A stacker's mast is fixed to an upright steel bulkhead, and the load on the forks tries to pull the bulkhead's upper part backward. One of these parts on each side carries that pull down to the truck's legs.

Measure from the floor and from the bulkhead's rear face.

- Pull on each side: 6.5 kN backward, 1,066 mm up.
- The bulkhead is 8 mm thick and reaches 1,180 up.
- The legs' two plates, each 12 thick, end against this part's inner face at heights of 18 to 30 and 66 to 78, over the first 150 mm behind the bulkhead.
- The mast's foot and ties come within 10 mm of the inner face.
- A pallet may stand 325 behind the bulkhead.
- A technician must reach a switch on the mast, about 250 up and 95 behind, from the side.
- The truck must offer points for towing and lashing.
- Indoor use; 400 a year.

The pull makes a moment that grows from nothing at the top to 6.5 kN × 1 m at the legs, so the shape should grow with it. A flat 10 mm plate of S355, laser-cut and welded on edge, does that without a bend. It is 60 mm deep at its top, 1,110 up, and 232 at the foot. That still leaves 93 mm to the pallet.

Three round eyes lie down the middle, where bending stress is lowest: 60, 90 and 110 mm across. They take hooks and shackles, and the lowest is wide enough for a hand to reach the switch. A strap must be hooked or shackled on, never threaded through, as the laser-cut rims would cut its webbing. Beside the two upper eyes the stress comes to about 93 MPa if the rib carries the pull alone.

The knee at 260 mm has a radius of 100, so the rear edge has no sharp change of direction. Being flat, the same plate serves left and right.

CAD program (build123d, mm):

```python
"""Mast rib. z is up from the floor; y runs backward from the front cover's face, and the bulkhead's rear face is at y = 345."""

from functools import cache
from build123d import *

DEPTH = 345
RIB_T = 10
RIB_TOP = 1110
RIB_KNEE = 260
RIB_TIP = 60
RIB_EYES = [(465, 300, 110), (447, 520, 90), (425, 730, 60)]  # y, z, diameter: for towing and lashing; the lowest gives access to the travel height switch
BOX_Z = 18
MAST_Y = 455
RAIL_D = 120
MAST_BACK = MAST_Y + RAIL_D
CUT = Mode.SUBTRACT


def along(x):
    """Sketch plane (y, z) at x; it extrudes to the right."""
    return Plane.YZ.offset(x)


def outline(points, mode=Mode.ADD):
    """A polygon in the open sketch; a third number rounds that corner."""
    turning = sum(a[0] * b[1] - a[1] * b[0] for a, b in zip(points, [*points[1:], points[0]]))
    with BuildSketch(mode=Mode.PRIVATE) as shape:
        Polygon(*(p[:2] for p in points[:: 1 if turning > 0 else -1]), align=None)
        for u, v, *radius in points:
            if any(radius):
                fillet(shape.vertices().sort_by_distance((u, v, 0))[0], radius[0])
    add(shape.sketch, mode=mode)


def holes(d, points):
    with Locations(*points):
        Circle(d / 2, mode=CUT)


@cache
def make_mast_rib():
    with BuildPart() as rib:
        with BuildSketch(along(0)):
            outline([(DEPTH, BOX_Z), (MAST_BACK + 2, BOX_Z, 5), (MAST_BACK + 2, RIB_KNEE, 100), (DEPTH + RIB_TIP, RIB_TOP, 20), (DEPTH, RIB_TOP)])
            for y, z, d in RIB_EYES:
                holes(d, [(y, z)])
        extrude(amount=RIB_T / 2, both=True)
    return rib.part


result = make_mast_rib()
```
